A toy dog's right eye must glow yellow from a lamp inside the head and must resist a child's fingernails. It shows through an opening in a black ABS visor, 1.1 mm thick, that follows the curved head and stands 0.3 mm above the skull's surface. Measured from the neck axis (x forward, y to the dog's right, z up the neck from the top of the torso), the eye's outline runs smoothly through (21, 15.5, 79.5), (19.5, 20.5, 77.5), (21, 25, 73), (24.5, 27.5, 67.5), (29.5, 27.5, 64), (35.5, 23.5, 65), (37.5, 18.5, 68), (35, 13.5, 71.5), (30, 11, 75.5) and (24.5, 12, 78.5). The opening is 0.1 mm larger all round. Its sides run 25° forward of the neck axis. Behind the visor, the skull is cut away for 2.5 mm all round the eye's outline. The lamp sits at (28, 18, 61). One is needed per dog.

Fingernails decide how the lens is held: it goes in from behind, and a flange 1.3 mm wide, too large for the opening, stops it from being picked out. The flange is about 1 mm thick and is cemented to the back of the visor. A push inward is borne by that cement alone, which is the weak side of this choice.

Polycarbonate is clear, tough and can be tinted, so the eye is yellow even with the lamp off. The lens is moulded and drawn along the opening's own direction, which lets its side walls follow the visor with a 0.1 mm gap.

Front and back follow the curve of the head. The front stands 1.1 mm above the skull's surface, and the lens is about 3 mm thick in the middle. A shallow step, 1.1 mm wide, runs round the front as a border to the eye.

CAD program (CadQuery, mm):

```python
"""Right eye lens, in its place on the head. Y points to the dog's left here, so the lens lies at negative Y."""

import math
import cadquery as cq

SKIN_DRAFT = 1.5
LAP = 1.2  # how far the inner skin runs on past the head's seam
INLAY_DEEP = 0.9
CEMENT = 0.08
HEAD_SEAM = ((-41, 53), (-7, 40), (28, 34), (62, 45))
# x, half width, height, fullness, pinch
HEAD_ROWS = ((-40, 14.5, 9, 2.2, 0), (-28.5, 31.5, 31, 2.3, -0.06), (-11.5, 38.5, 46.5, 2.4, -0.08),
             (4, 40, 53.5, 2.4, -0.06), (19, 39, 51, 2.3, 0), (32.5, 37, 41, 2.3, 0.08),
             (44, 31, 33.5, 2.4, 0.04), (53.5, 25, 36.5, 2.6, 0), (61, 13, 26, 2.5, 0.03), (62, 6, 13, 2.4, 0.05))
EYE_EDGE = ((21, 15.5, 79.5), (19.5, 20.5, 77.5), (21, 25, 73), (24.5, 27.5, 67.5), (29.5, 27.5, 64), (35.5, 23.5, 65), (37.5, 18.5, 68), (35, 13.5, 71.5), (30, 11, 75.5), (24.5, 12, 78.5))
VISOR_TILT = 25
LENS_PROUD = 1.1
LENS_FLANGE, LENS_DEEP = 1.3, 1.9  # it lies behind the visor


def polynomial(points, x):
    return sum(z * math.prod((x - u) / (a - u) for u, _ in points if u != a) for a, z in points)


def rung(s):
    """The row at s on a cubic B-spline guided by the control rows, which closes round both tips."""
    first, last = HEAD_ROWS[0], HEAD_ROWS[-1]
    tip = lambda row: (row[0], 0, 0, *row[3:])
    back = lambda row: (row[0], -row[1], -row[2], *row[3:])
    rows = (back(first), tip(first), *HEAD_ROWS, tip(last), back(last))
    k = min(int(s), len(rows) - 4)
    t = s - k
    weights = ((1 - t) ** 3, 3 * t**3 - 6 * t * t + 4, -3 * t**3 + 3 * t * t + 3 * t + 1, t**3)
    return [sum(w * v for w, v in zip(weights, column)) / 6 for column in zip(*rows[k:k + 4])]


def spot(s, t):
    """The point of the head on rung s, at the angle t from one rim (0) over the crown to the other (pi)."""
    x, width, height, full, pinch = rung(s)
    size = (abs(math.cos(t)) ** full + abs(math.sin(t)) ** full) ** (-1 / full)
    up = math.sin(t) * size
    across = math.cos(t) * size * (1 - pinch * up * up)
    return x, width * across, polynomial(HEAD_SEAM, x) + height * up


def facing(s, t, step=1e-3):
    along = [b - a for a, b in zip(spot(s - step, t), spot(s + step, t))]
    over = [b - a for a, b in zip(spot(s, t - step), spot(s, t + step))]
    normal = [along[i - 2] * over[i - 1] - along[i - 1] * over[i - 2] for i in range(3)]
    return [v / math.hypot(*normal) for v in normal]


def drafted_spot(s, t, inset):
    """The same point, with draft, and so far under the surface."""
    sign = math.copysign(1, facing(2, math.pi / 2)[2])
    x, y, z = spot(s, t)
    nx, ny, nz = (sign * v for v in facing(s, t))
    sink = inset + math.tan(math.radians(SKIN_DRAFT)) * (z - polynomial(HEAD_SEAM, x))
    return cq.Vector(x - nx * sink, y - ny * sink, z - nz * inset)


def net(inset, steps=4, columns=29, skirt=0.6):
    """Points over the whole form and a straight skirt below its rim, laid so that no row shrinks to a tip."""
    last = len(HEAD_ROWS) + 1
    rows = []
    for i in range(last * steps + 1):
        near = min(i / steps, last - i / steps)
        fade = max(1 - near / 2, 0) ** 3
        place = (lambda s: s) if i / steps <= last / 2 else (lambda s: last - s)
        rows.append([])
        for j in range(columns):
            t = -skirt + (math.pi + 2 * skirt) * j / (columns - 1)
            a = near * math.cos(t) + 0.5 * fade * (1 - 2 * j / (columns - 1))
            b = near * math.sin(t) - 0.9 * fade
            s = math.hypot(a, b)
            if b >= 0:
                rows[-1].append(drafted_spot(place(max(s, 0.01)), math.atan2(b, a), inset))
                continue
            on_rim = max(s - min(max(2 - s, 0), 1) * (s - abs(a)), 0.01)
            rim_at, above = (drafted_spot(place(on_rim), turn if a >= 0 else math.pi - turn, inset) for turn in (0, 0.01))
            rows[-1].append(rim_at + (above - rim_at) * (b / on_rim / 0.01))
    return rows


def beyond(lift=0.0, reach=100):
    """All that lies on the head's side of its seam, from so far above the seam."""
    xs, widths = [row[0] for row in HEAD_ROWS], [row[1] for row in HEAD_ROWS]
    x0, x1, y1 = min(xs) - 24, max(xs) + 24, max(widths) + 24
    level = lambda x: (x, polynomial(HEAD_SEAM, x) + lift)
    far = level((x0 + x1) / 2)[1] + reach
    return (
        cq.Workplane("XZ", origin=(0, -y1, 0))
        .spline([level(x0 + (x1 - x0) * k / 16) for k in range(17)])
        .lineTo(x1, far)
        .lineTo(x0, far)
        .close()
        .extrude(-2 * y1)
    )


def skin(inset=0.0, past=0.0):
    """The head as a solid: so far under its surface, and so far past its seam."""
    surface = cq.Face.makeSplineApprox(net(inset), tol=0.01, minDeg=3, maxDeg=3)
    halves = beyond(-past).val().split(surface).Solids()
    return cq.Workplane(obj=min(halves, key=lambda solid: solid.Volume()))


def offset_points(points, grow):
    """A closed run of points, moved outward."""
    turn = math.copysign(1, sum(a[0] * b[1] - a[1] * b[0] for a, b in zip(points, [*points[1:], points[0]])))
    moved = []
    for k, here in enumerate(points):
        before, at, after = cq.Vector(points[k - 1]), cq.Vector(here), cq.Vector(points[(k + 1) % len(points)])
        way = ((at - before).normalized() * (after - at).Length + (after - at).normalized() * (at - before).Length).normalized()
        moved.append((at.x + turn * grow * way.y, at.y - turn * grow * way.x))
    return moved


def eye_prism(grow, tilt, deep=6):
    """The outline of the left eye, drawn along a direction so far forward of the neck axis."""
    plane = cq.Plane(cq.Location((0, 0, 0), (0, 1, 0), tilt))
    flat = [plane.toLocalCoords(cq.Vector(*p)) for p in EYE_EDGE]
    z0 = min(p.z for p in flat) - deep
    return (
        cq.Workplane(plane)
        .workplane(offset=z0)
        .spline(offset_points([(p.x, p.y) for p in flat], grow), periodic=True, makeWire=True)
        .extrude(110 - z0)
    )


def make_left_lens():
    """Set into the visor from behind: its flange cannot pass the opening."""
    around = eye_prism(3, VISOR_TILT).cut(eye_prism(0, VISOR_TILT))
    rim = eye_prism(0.5, VISOR_TILT).cut(eye_prism(-1.1, VISOR_TILT))
    return (
        skin(-LENS_PROUD)
        .intersect(eye_prism(LENS_FLANGE, VISOR_TILT))
        .cut(skin(LENS_DEEP, LAP))
        .cut(around.cut(skin(INLAY_DEEP - CEMENT / 2, LAP)))
        .cut(rim.cut(skin(0.4 - LENS_PROUD)))
    )


result = make_left_lens().mirror("XZ")
```
